Each wheel of a robot car, 26 kg when loaded, is carried on its gearmotor's shaft alone. The hub joins the two.

Datum: the gearhead's face.

- Shaft: 8 mm, ending at 20 mm, with a flat over its last 12 mm, 7.5 mm across.
- Screw heads round the shaft, on a 28 mm circle, stand up to 4.7 mm.
- Wheel: its inner face lies at 30 mm. It has a 22 mm bore and six 4.5 mm holes on a 47 mm circle, of which three take M4 bolts with nuts on the hub's side.
- Load: 75 N at the wheel's middle, 55 mm out; 1.32 N m rated torque, 4 N m at peak.
- The wheel must run true, and come off without opening it.
- 800 a year.

Running true means that shaft, wheel bore and wheel face must share one axis, so the hub is turned from 6061 bar and its 8 mm bore reamed.

A 58 mm flange, 4 mm thick, backs the wheel, and a 21.8 mm spigot centres it. The bolts then only clamp. Six holes match the wheel's own.

A 28 mm boss reaches back 20 mm behind the flange, to 6 mm from the gearhead. That clears the screw heads by 1.3 mm and takes in 14 mm of the shaft.

One M5 set screw bears on the shaft's flat, 13 mm from the gearhead, with 10 mm of thread in the boss. Loosening it frees the whole wheel. At the 4 N m peak the force at the shaft's surface is 4 / 0.004 = 1,000 N; whether the screw stays tight under reversals is to be tested.

The part in build123d (millimetres):

```python
"""Wheel hub. z = 0 is the flange's face against the wheel, 30 mm from the gearhead's face; z points away from the gearhead."""

from collections import namedtuple
from math import acos, cos, radians, sin, tan
from build123d import *

def polar(r, angle, about=(0, 0)):
    return (about[0] + r * cos(radians(angle)), about[1] + r * sin(radians(angle)))


def ring_of(count, diameter, start=0):
    return [polar(diameter / 2, start + 360 * k / count) for k in range(count)]


PITCH = {2.5: 0.45, 3: 0.5, 4: 0.7, 5: 0.8, 6: 1, 8: 1.25}
CLEAR = {2.5: 2.9, 3: 3.4, 4: 4.5, 5: 5.5, 6: 6.6}
SUNK = {3: 6.8, 4: 9}  # seats of ISO 10642 heads
LEAD_IN = 0.3
SHAFT_D = 8
WHEEL_PCD = 47
WHEEL_HOLES = ring_of(6, WHEEL_PCD)
HUB_FLANGE_D, HUB_FLANGE, HUB_BOSS_D, HUB_BOSS, HUB_SPIGOT_D, HUB_SPIGOT, HUB_SET_Z = 58, 4, 28, 20, 21.8, 4, -17
UNDER = (Align.CENTER, Align.CENTER, Align.MAX)
CUT = Mode.SUBTRACT
DOWN = (0, 0, -1)
Bore = namedtuple("Bore", "kind d at along depth blind", defaults=[False])


def bore(holes):
    for h in holes:
        with Locations(Plane(h.at, z_dir=-Vector(h.along))):
            d = CLEAR[h.d] if h.kind == "sink" else h.d
            Cylinder(d / 2, h.depth, align=UNDER, mode=CUT)
            if h.kind == "seat":
                with Locations((0, 0, -h.depth)):
                    Cone(0, d / 2, d / 2 / tan(radians(59)), align=UNDER, mode=CUT)
            elif h.blind:
                Cylinder((d - PITCH[d]) / 2, h.depth + 2 * PITCH[d], align=UNDER, mode=CUT)
            if h.kind in ("sink", "ream"):
                mouth = SUNK[h.d] if h.kind == "sink" else d + 2 * LEAD_IN
                Cone(d / 2, mouth / 2, (mouth - d) / 2, align=UNDER, mode=CUT)


def rounded(corners, radius=0, mode=Mode.ADD):
    """A polygon whose corners are (x, y), or (x, y, a radius of their own)."""
    ends = []
    for before, here, after in zip([corners[-1], *corners], corners, [*corners[1:], corners[0]]):
        r, p = here[2] if len(here) > 2 else radius, Vector(*here[:2])
        a, b = (Vector(*before[:2]) - p).normalized(), (Vector(*after[:2]) - p).normalized()
        half = acos(max(-1, min(1, a.dot(b)))) / 2
        ends.append((p + a * (r / tan(half)), p + (a + b).normalized() * (r / sin(half) - r), p + b * (r / tan(half))) if r else (p, None, p))
    edges = []
    for (a, middle, b), (following, _, _) in zip(ends, [*ends[1:], ends[0]]):
        if middle is not None:
            edges.append(Edge.make_three_point_arc(a, middle, b))
        if (following - b).length > 1e-6:
            edges.append(Edge.make_line(b, following))
    face = Face(Wire(edges))
    add(face if face.normal_at().Z > 0 else -face, mode=mode)


def turned(profile):
    """Revolves a half section of (radius, z) about z."""
    with BuildSketch(Plane.XZ) as section:
        rounded(profile)
    revolve(section.sketch, Axis.Z)


def bush_profile(bore_d, outside, lead_in=LEAD_IN):
    """The half section of a reamed bush, from its outside of (radius, z) with z rising."""
    r, z0, z1 = bore_d / 2, outside[0][1], outside[-1][1]
    return [(r, z0 + lead_in), (r + lead_in, z0), *outside, (r + lead_in, z1), (r, z1 - lead_in)]


def plain_round(d, z0, z1, edge=0.4):
    return [(d / 2 - edge, z0), (d / 2, z0 + edge), (d / 2, z1 - edge), (d / 2 - edge, z1)]


def set_screw_hole(d, outside_d, z):
    return Bore("tap", d, (outside_d / 2, 0, z), (-1, 0, 0), outside_d / 2 - 2)


WHEEL_HUB_OUTSIDE = (plain_round(HUB_BOSS_D, -HUB_FLANGE - HUB_BOSS, 0)[:2] + [(HUB_BOSS_D / 2, -HUB_FLANGE)] + plain_round(HUB_FLANGE_D, -HUB_FLANGE, 0)
                     + [(HUB_SPIGOT_D / 2, 0)] + plain_round(HUB_SPIGOT_D, 0, HUB_SPIGOT)[2:])
WHEEL_HUB_BORES = [Bore("drill", CLEAR[4], (x, y, 0), DOWN, HUB_FLANGE) for x, y in WHEEL_HOLES] + [set_screw_hole(5, HUB_BOSS_D, HUB_SET_Z)]

with BuildPart() as p:
    turned(bush_profile(SHAFT_D, WHEEL_HUB_OUTSIDE))
    bore(WHEEL_HUB_BORES)

result = p.part
```
